The engine's V-belt drives our alternator through this part. The crank pulley has a datum diameter of 204 mm and an A-section groove. At an idle of 800 rpm the alternator's shaft must reach 2,720 rpm; in overrun it turns at 8,160. A cogged AX belt is agreed, so a small bend is allowed.

Count forward from the front face of the fan, on which the part is clamped:

- Belt centre at 12.5 mm.
- Shaft 14.96 mm thick up to 13.5 mm, then an M14 thread. A washer 24.1 mm across and a nut of 22 mm across flats clamp the part; leave room for the socket.
- The key is 4 mm wide, its top 9 mm from the axis.
- The fan's plate reaches 47 mm from the axis, and must not be touched there.

The belt pulls up to 400 N. Torque is 3.6 N m, plus 1 N m for a take-off behind. The bracket is light, so save mass. Plan for 20,000 a year.

The speeds fix the size: 204 × 800 / 2,720 = 60 mm of datum diameter. With an A groove of 34°, 13 mm wide at the top, that makes a rim of 66.5 mm.

Cast iron wears well under a belt, and at 8,160 rpm the rim runs at only 28 m/s. Sand casting gives the dished shape cheaply. Groove and bore are then turned in one chucking, so the belt runs true, and the keyway is broached.

Both faces are dished to save mass. What remains follows the groove's flanks with a wall 3.2 mm thick along the axis, and a web joins it to a 25 mm hub. The front dish's floor runs flat only to 17.9 mm from the axis, and then rises with the flank. Flat to 21.9 mm, it would leave only 2.0 mm beside the groove, and a sand-cast face can stray by another half millimetre.

The hub is 15 mm long, 1.5 mm more than the plain part of the shaft, so the nut presses on the hub and not on the shaft. In front, a 34 mm well takes the washer and leaves room for a socket.

At the back the rim stands 1.5 mm forward of the hub's end, which keeps it off the fan.

The part in CadQuery (millimetres):

```python
"""Pulley. z runs forward along the shaft's axis; the fan's front face, from which the brief counts, is at z = 56.5."""

from math import radians, tan
import cadquery as cq

FRONT_BEARING = (15, 35, 11, 21.4)
FAN_T = 1
FAN_Z = 55.5
PULLEY_D, PULLEY_BACK, PULLEY_FRONT = 66.5, 58, 80
GROOVE_Z, GROOVE_W, GROOVE_ROOT_D, GROOVE_ANGLE = 69, 13, 42, 34  # ISO 4183 section A; on its datum of 60 the belt is a cogged one, AX
PULLEY_HUB_D, PULLEY_SEAT, PULLEY_DISH, PULLEY_WELL_D, PULLEY_WALL = 25, 71.5, 74, 34, 3.2  # both faces are dished
DISH_DRAFT, DISH_R, PULLEY_EDGE_R = 5, 3, 0.5
KEY_W = 4
KEY_H = 5
KEY_SUNK = 3.5
KEYWAY_TOP = FRONT_BEARING[0] / 2 + KEY_H - KEY_SUNK + 0.1


def slope(angle):
    return tan(radians(angle))


def outline(points):
    """A closed outline, (radius, z) for a revolve. A third number rounds that corner."""
    corners = [p[:2] for p in points]
    sketch = cq.Sketch().polygon([*corners, corners[0]])
    for p in points:
        if len(p) == 3:
            sketch = sketch.reset().vertices(cq.selectors.NearestToPointSelector((*p[:2], 0))).fillet(p[2])
    return sketch.reset()


def flank(r):
    """Half the width of the belt's groove."""
    return GROOVE_W / 2 - (PULLEY_D / 2 - r) * slope(GROOVE_ANGLE / 2)


PULLEY_HUB_END, PULLEY_LIP = FAN_Z + FAN_T, PULLEY_D / 2 - PULLEY_WALL
PULLEY_BORE = [(FRONT_BEARING[0] / 2 + 0.4, PULLEY_HUB_END), (FRONT_BEARING[0] / 2, PULLEY_HUB_END + 0.4), (FRONT_BEARING[0] / 2, PULLEY_SEAT)]


def pulley_dishes(stock=0):
    """The two faces that stay as cast, from the hub outward; their drafted walls run on through the stock."""
    well, hub, lean = PULLEY_WELL_D / 2, PULLEY_HUB_D / 2, slope(DISH_DRAFT)
    floor, edge = (flank(r) + PULLEY_WALL for r in (well, PULLEY_LIP))
    back = [(hub - stock * lean, PULLEY_HUB_END - stock), (hub + (GROOVE_Z - floor - PULLEY_HUB_END) * lean, GROOVE_Z - floor, DISH_R),
            (well, GROOVE_Z - floor), (PULLEY_LIP - (GROOVE_Z - edge - PULLEY_BACK) * lean, GROOVE_Z - edge, DISH_R),
            (PULLEY_LIP + stock * lean, PULLEY_BACK - stock)]
    front = [(well, PULLEY_DISH), (well + (PULLEY_DISH - GROOVE_Z - floor) / slope(GROOVE_ANGLE / 2), PULLEY_DISH),  # flat until the wall is PULLEY_WALL
             (PULLEY_LIP - (PULLEY_FRONT - GROOVE_Z - edge) * lean, GROOVE_Z + edge, DISH_R), (PULLEY_LIP + stock * lean, PULLEY_FRONT + stock)]
    return back, front


rim, root = PULLEY_D / 2, GROOVE_ROOT_D / 2
back, front = pulley_dishes()
profile = outline([
    *back, (rim, PULLEY_BACK, PULLEY_EDGE_R), (rim, GROOVE_Z - flank(rim), PULLEY_EDGE_R), (root, GROOVE_Z - flank(root), PULLEY_EDGE_R),
    (root, GROOVE_Z + flank(root), PULLEY_EDGE_R), (rim, GROOVE_Z + flank(rim), PULLEY_EDGE_R), (rim, PULLEY_FRONT, PULLEY_EDGE_R),
    *reversed(front), (PULLEY_WELL_D / 2, PULLEY_SEAT, PULLEY_EDGE_R), *reversed(PULLEY_BORE)])
keyway = cq.Workplane("XY").box(KEYWAY_TOP, KEY_W, PULLEY_FRONT, centered=(False, True, False))

result = cq.Workplane("XZ").placeSketch(profile).revolve(360, (0, 0, 0), (0, 1, 0)).cut(keyway)
```
